A satellite antenna stands on a short post on the plastic well cover of a survey boat. The cover's top is only 2.5 mm thick and needs backing from below. From the post's axis: the post's foot above is 84 mm across, with four M5 screws on a 50 mm circle; the cover rests on a ring of 231 mm bore; and the nut of a cable socket, centred 98 mm out, reaches in to 89 mm. A branch or a hand may push the antenna with 50 N, 180 mm above the cover. The place is damp, and 200 are needed a year.

The push makes 50 × 0.18 = 9 N m, which the thin cover would take by bending round the foot's rim. The answer is a plain disc of 5052-H32, laser cut from 3.04 mm sheet and tumbled. For the same width it is over fifty times as stiff as the plastic skin.

Its 170 mm diameter is set by the cable socket: the rim stays 4 mm clear of that nut. Between foot and supporting ring, 73 mm of skin stood free; between disc and ring only 30 mm does. Four 5.5 mm holes pass the foot's screws, whose nuts then bear on metal.

The model, in CadQuery:

```python
"""Post plate."""

import cadquery as cq

FOOT_PCD = 50
PLATE_T = 3.04
POST_PLATE_D = 170
CLEAR = {3: 3.4, 4: 4.5, 5: 5.5, 6: 6.6, 8: 9, 12: 12.2, 16: 16.5, 22: 22.5}  # clearance holes

result = (
    cq.Workplane("XY")
    .circle(POST_PLATE_D / 2)
    .extrude(PLATE_T)
    .faces(">Z")
    .workplane(origin=(0, 0, PLATE_T))
    .polarArray(FOOT_PCD / 2, 45, 360, 4)
    .hole(CLEAR[5])
)
```
